- Holds the two bearings in which a truck's steering tiller turns.
- Datum: the tiller's axis, and the underside of a steel plate 15 thick; z up. The plate has a bore of 76.4 and four M8 threads at radius 48, at 45° to the truck's axes, reached from below.
- Bearings: 35 x 62 x 14. The shaft's shoulder and circlip hold their outer faces at z = +43 and -47.
- An angle sensor hangs below on two M5 screws at x = ±34.5, y = -8.
- Load: 250 N from any side, 913 above the datum.
- Room: radius 64 below the plate, and 56 above it.
- Indoors. 120 a year.

The bearings' middles are 76 apart, and the push acts 877 above the upper one. That gives 250 x 877/76 = 2.9 kN on the lower bearing and 3.1 on the upper. Both seats must be in line, so I turn them in one piece of aluminium 6061-T6.

The piece is 90 long and passes through the plate. A spigot of 76 centres it in the bore. Below, a flange 112 across and 16 thick bears against the underside, with four holes of 9 for the bolts. It is the widest part and stays 8 inside the room.

The seats are 0.02 under 62 for a press fit, and each is 14 deep. Between them the bore narrows to 50, which leaves a shoulder behind both outer rings. Below the flange the body is 80 across. The sensor's M5 threads fit in its end wall with about 2 mm of metal on either side: thin, but they carry only a sensor.

CAD program (build123d, mm):

```python
"""Tiller housing. Here z is counted from the floor, so the plate's underside lies at PLATE_Z, not at 0."""

import math
from build123d import *

SIDES = (-1, 1)
CUT = Mode.SUBTRACT
UP = (0, 0, 1)
DOWN = (0, 0, -1)
PITCH = {3: 0.5, 4: 0.7, 5: 0.8, 6: 1, 8: 1.25, 10: 1.5, 12: 1.75, 13.16: 1.337, 16: 2, 16.66: 1.337}
CLEAR = {3: 3.4, 4: 4.5, 5: 5.5, 6: 6.6, 8: 9, 10: 11, 12: 13.5, 16: 17.5}
SEAT = 0.02
PLATE_Z = 282


def polar(radius, angles, centre=(0, 0)):
    return [(centre[0] + radius * math.cos(math.radians(a)), centre[1] + radius * math.sin(math.radians(a))) for a in angles]


HOUSING_Z, HOUSING_D, HOUSING_SPIGOT = (235, 325), 80, 76
HOUSING_FLANGE, HOUSING_FLANGE_T, HOUSING_BOLTS = 112, 16, polar(48, (45, 135, 225, 315))
STEM_BEARING = "6007"
SENSOR_POSTS = [(s * 34.5, -8) for s in SIDES]


def aim(point, way, clock=None):
    return Location(Plane(point, x_dir=clock, z_dir=way))


def outline(points):
    """A face through corners (u, v) or (u, v, radius)."""
    face = Face(Wire.make_polygon([p[:2] for p in points]))
    for u, v, *radius in points:
        if radius and radius[0]:
            face = face.fillet_2d(radius[0], [face.vertices().sort_by_distance((u, v, 0))[0]])
    return face if face.normal_at().Z > 0 else -face


def rod(point, way, d, length, mode=Mode.ADD):
    with Locations(aim(point, way)):
        Cylinder(d / 2, length, align=(Align.CENTER, Align.CENTER, Align.MIN), mode=mode)


def bore(point, way, d, length):
    rod(point, way, d, length, CUT)


def turned(profile, at=Location(), mode=Mode.ADD):
    """Turns corners (diameter, z) or (diameter, z, radius) about z."""
    add(at * Solid.revolve(Plane.XZ * outline([(d / 2, *rest) for d, *rest in profile]), 360, Axis.Z), mode=mode)


def tapped(point, way, d, depth):
    """A blind thread, with the tap drill's further depth and point."""
    core, end = round(d - PITCH[d], 1), depth + 2 * PITCH[d]
    turned([(0, 0), (d, 0), (d, depth), (core, depth), (core, end), (0, end + 0.3 * core)], aim(point, way), CUT)


BEARINGS = {"6204": (20, 28.6, 47, 14), "6305": (25, 36.6, 62, 17), "6007": (35, 44, 62, 14)}

(low, top), d, wide = HOUSING_Z, BEARINGS[STEM_BEARING][2] - SEAT, BEARINGS[STEM_BEARING][3]
seat = PLATE_Z - HOUSING_FLANGE_T
with BuildPart() as part:
    turned([(d + 1, low), (HOUSING_D - 1, low), (HOUSING_D, low + 0.5), (HOUSING_D, seat), (HOUSING_FLANGE, seat), (HOUSING_FLANGE, PLATE_Z), (HOUSING_SPIGOT, PLATE_Z), (HOUSING_SPIGOT, top - 1),
            (HOUSING_SPIGOT - 2, top), (d + 1, top), (d, top - 0.5), (d, top - wide), (50, top - wide), (50, low + wide), (d, low + wide), (d, low + 0.5)])
    for x, y in HOUSING_BOLTS:
        bore((x, y, PLATE_Z), DOWN, CLEAR[8], HOUSING_FLANGE_T)
    for x, y in SENSOR_POSTS:
        tapped((x, y, low), UP, 5, 12)

result = part.part
```
